A curved rubber wiper, 3 mm thick and 28 mm high, draws water together behind a robot's scrubbing brush, and this part clamps it against an aluminium backing. The backing's convex face has a radius of 450 mm and M4 threads 22 mm above the floor at 50 and 150 mm to each side of the middle, the wiper runs to 200 mm each side, a plate roofs everything at 28 mm, and the lowest 15 mm of rubber must stay free to bend. Floor drag, estimated at 50 N over the whole length, leans the wiper back against this part in dirty water; one per robot makes 1,500 a year.

The clamp has to spread four screws over about 420 mm of soft rubber and live in dirty water. A strip of 304 stainless, 1.5 mm thick, does both. It is laser-cut flat with its holes and then rolled to a 453 mm inner radius: the backing's 450 plus the rubber.

It is 12 mm high, from 16 mm above the floor up to the roof plate. That leaves 16 mm of rubber free, and puts the screws in the middle of the strip.

It runs the wiper's full length, because the rubber beyond the last screw would otherwise fold back. That end is its weak spot. The drag of 0.12 N/mm acts at the floor, so the rubber levers on the strip's lower edge, 12 mm under its own top, and presses there with about 28/12 of that, or 0.28 N/mm. Over about 55 mm of overhang this gives 420 N mm, and across a 4.5 mm hole, with all edges broken by 0.4 mm, roughly 170 MPa, still below the 205 MPa at which 304 may yield.

Left as cut, the edges would be sharp enough to open a finger when staff handle the strip. The drawing therefore calls for all edges, those of the holes too, to be broken by 0.2 to 0.4 mm, which is done while the strip is still flat.

CAD program (build123d, mm):

```python
"""Rear keeper."""

import math
from build123d import *

CLEAR = {3: 3.4, 4: 4.5, 5: 5.5, 6: 6.6}  # clearance holes
SQUEEGEE_ARCS = ((74, 450), (108, 1500))
SQUEEGEE_HALF = 200
SPACER_T = 12
BLADE_H = 28
BLADE_T, KEEPER_T, BLADE_SCREW_XS = 3, 1.5, ((-150, -50, 50, 150), (-138, -46, 46, 138))
KEEPER_Z = BLADE_H - SPACER_T
UP = (0, 0, 1)


def rod(d, start, end):
    way = Vector(end) - Vector(start)
    return Solid.make_cylinder(d / 2, way.length, Plane(start, z_dir=way))


def drills(d, points, plane=Plane.XY, depth=(-6, 6)):
    """Round cutters square to a plane."""
    return [rod(d, plane.from_local_coords((*p, depth[0])), plane.from_local_coords((*p, depth[1]))) for p in points]


def level(z):
    return Plane.XY.offset(z)


def squeegee_face(arc, x, out=0):
    """A frame on the rear (0) or front (1) face of the aluminium backing at x, moved outward by out."""
    apex, r = SQUEEGEE_ARCS[arc]
    away = Vector(x, -math.sqrt(r * r - x * x), 0) / r
    normal = away * (1 - 2 * arc)
    return Plane(Vector(0, apex + r, BLADE_H - SPACER_T / 2) + away * r + normal * out, Vector(-normal.Y, normal.X, 0), normal)


def squeegee_arc(arc, out, half=SQUEEGEE_HALF):
    return [tuple(squeegee_face(arc, x, out).origin)[:2] for x in (-half, 0, half)]


def curved_strip(arcs, z0, z1):
    with BuildPart() as strip:
        with BuildSketch(level(z0)):
            with BuildLine():
                for points in arcs:
                    ThreePointArc(*points)
                for k in (0, 2):
                    Line(arcs[0][k], arcs[1][k])
            make_face()
        extrude(amount=z1 - z0, dir=UP)
    return strip.part


arc = 0
out = BLADE_T
t = KEEPER_T
z0 = KEEPER_Z

with BuildPart() as strip:
    add(curved_strip([squeegee_arc(arc, out), squeegee_arc(arc, out + t)], z0, BLADE_H))
    add([drills(CLEAR[4], [(0, 0)], squeegee_face(arc, x))[0] for x in BLADE_SCREW_XS[arc]], mode=Mode.SUBTRACT)

result = strip.part  # all edges are broken by 0.2 to 0.4 while it is flat, which isn't drawn
```
